- Carries two rollers between the side plates of a carriage that runs on a square aluminium tube.
- Datum: mid-length. The plates' inner faces are 42 mm either side; each plate is 6 mm thick, with one 5.5 mm hole for an M5 × 16 screw.
- A 608 bearing (8 mm bore, 7 mm wide) sits from 29 to 36 mm on each side, with a 6 mm spacer between it and the plate. Both inner rings must be held fast.
- The tube's size varies, so the roller's height must be adjustable by 0.5 mm up or down with the carriage assembled.
- Up to 2.5 kN per axle, shared by both bearings, for a moment at each launch.
- Rain and dust. Four per carriage, 800 a year.

The adjustment decides the shape. The M5 threads in both ends sit 0.5 mm off the axle's centre, so turning the axle about its screws raises or lowers the rollers. A 4 mm cross hole in the middle takes a bar to turn it.

Each end has an 8 mm journal for the bearing and spacer, against an 11 mm body that shoulders the inner ring. The axle is 83.6 mm long, 0.4 mm less than the room between the plates. The screws therefore clamp ring and spacer, not the axle's ends.

Each bearing takes 1,250 N, 9.5 mm from the plate, which bends the axle with 12 N·m. The journal is hollowed by the thread, and about 38 mm³ of section modulus remains: roughly 310 MPa. That needs cold-drawn 303, not annealed bar. It also turns well and resists rust. The off-centre holes are drilled and tapped in a jig, so that both ends line up.

The part in build123d (millimetres):

```python
"""Axle. Shorter than the room between the plates, so that the screws clamp the bearings."""

from build123d import *

PITCH = {3: 0.5, 4: 0.7, 5: 0.8, 6: 1.0, 10: 1.5}
CORE = {3: 2.5, 4: 3.3, 5: 4.2, 6: 5.0}
PLATE_X = 42
ROLLER_X = 36
ROLLER_BEARING = (8, 22, 7, 12.5)  # 608-2RS
AXLE_D = 11
AXLE_SHORT = 0.2
AXLE_THREAD = 12
AXLE_THROW, TOMMY_HOLE = 0.5, 4  # an axle's screws sit off its centre: turning it sets the rollers' play on the tube
SIDES = (1, -1)


def hole(d, at, way, depth):
    add(Solid.make_cylinder(d / 2, depth, Plane(at, z_dir=way)), mode=Mode.SUBTRACT)


def tapped(m, at, way, depth):
    """A blind thread, with three pitches of core hole under it."""
    hole(m, at, way, depth)
    hole(CORE[m], at, way, depth + 3 * PITCH[m])


def turned(outline):
    """A round piece from its half section, as (radius, z)."""
    with BuildPart() as piece:
        with BuildSketch(Plane.XZ) as half:
            Polygon(*outline, align=None)
        revolve(half.sketch, Axis.Z)
    return piece.part


end, shoulder, r, c = PLATE_X - AXLE_SHORT, ROLLER_X - ROLLER_BEARING[2], ROLLER_BEARING[0] / 2, 0.3
half = [(0, end), (r - c, end), (r, end - c), (r, shoulder), (AXLE_D / 2, shoulder)]
with BuildPart() as axle:
    add(turned(half + [(x, -z) for x, z in reversed(half)]))
    for side in SIDES:
        tapped(5, (AXLE_THROW, 0, side * end), (0, 0, -side), AXLE_THREAD)
    hole(TOMMY_HOLE, (0, AXLE_D / 2, 0), (0, -1, 0), AXLE_D)

result = axle.part
```
